Design the male contact for a ten-way signal plug on a vacuum pump's cable; 20,000 are needed a year.
- Mates with a size 20 socket, made for a 1.0 mm pin. The tip stands 5.8 mm out of the plastic insert.
- The insert is moulded round the contact and must hold it both ways. It has 2.5 mm of plastic in front of the contact's widest part and 1.0 mm behind it.
- Neighbouring contacts are 3.3 mm apart; keep at least 1 mm between them, for 1,500 V AC.
- Behind the insert an AWG24 wire is soldered on by hand, in line with the contact. The joint has to be easy to inspect. There are 8 mm of room, and the heat should stay off the plastic.
- 0.5 A; about 2 N of push at each mating.
- Room air, 0 to 60 C. The contact has to stay free of tarnish.

Turned from 2.3 mm bar, about two thirds of the brass would end up as chips. Cold heading forms the tip, collar and cup from wire instead, and suits 20,000 a year. Only the slot is sawn. Gold over nickel keeps the surface from tarnishing.

The collar is 2.3 mm across, the most that leaves 1.0 mm to the next pin, and 0.8 mm long. Its back face stands out round the 1.8 mm body by 1.6 mm² of area, so the push in mating loads the plastic with 2 / 1.6 = 1.2 MPa.

The tip is 8.3 mm long: 2.5 mm in the insert and 5.8 mm free, with a rounded end that finds the socket. The body runs 6 mm back from the collar. Its solder cup, 1.1 mm wide and 3 mm deep, ends 2 mm short of the plastic. A 0.6 mm slot across the cup lets air out and shows the solder.

The part in OpenSCAD (millimetres):

```openscad
// Branch pin.

$fn = 96;

// signal contact: diameters
tip = 1;
body = 1.8;
collar = 2.3;
cup = 1.1;

COLLAR_L = 0.8;
CUP_L = 3;
CUP_SLOT_W = 0.6;  // a slot across each cup vents it and shows the solder
CUP_SLOT_L = 1.7;
B_PIN_L = 8.3;
B_SHANK_L = 6;

eps = 0.01;

// A slotted hole, opening downward at z = 0.
module solder_cup(cup) {
    translate([0, 0, -eps])
        cylinder(d = cup, h = CUP_L + eps);
    cube([2 * cup, CUP_SLOT_W, 2 * CUP_SLOT_L], center = true);
}

// The collar sits on z = 0, the solder cup opens downward.
module pin(tip, body, collar, cup, length, shank) {
    r = 0.4 * tip;  // tip fillet
    top = COLLAR_L + length;

    difference() {
        rotate_extrude()
            polygon(concat(
                [
                    [0, -shank],
                    [body / 2, -shank],
                    [body / 2, 0],
                    [collar / 2, 0],
                    [collar / 2, COLLAR_L],
                    [tip / 2, COLLAR_L]
                ],
                [for (i = [0 : 24])
                    let (a = 90 * i / 24)
                    [tip / 2 - r + r * cos(a), top - r + r * sin(a)]],
                [[0, top]]
            ));
        translate([0, 0, -shank])
            solder_cup(cup);
    }
}

pin(tip, body, collar, cup, B_PIN_L, B_SHANK_L);
```
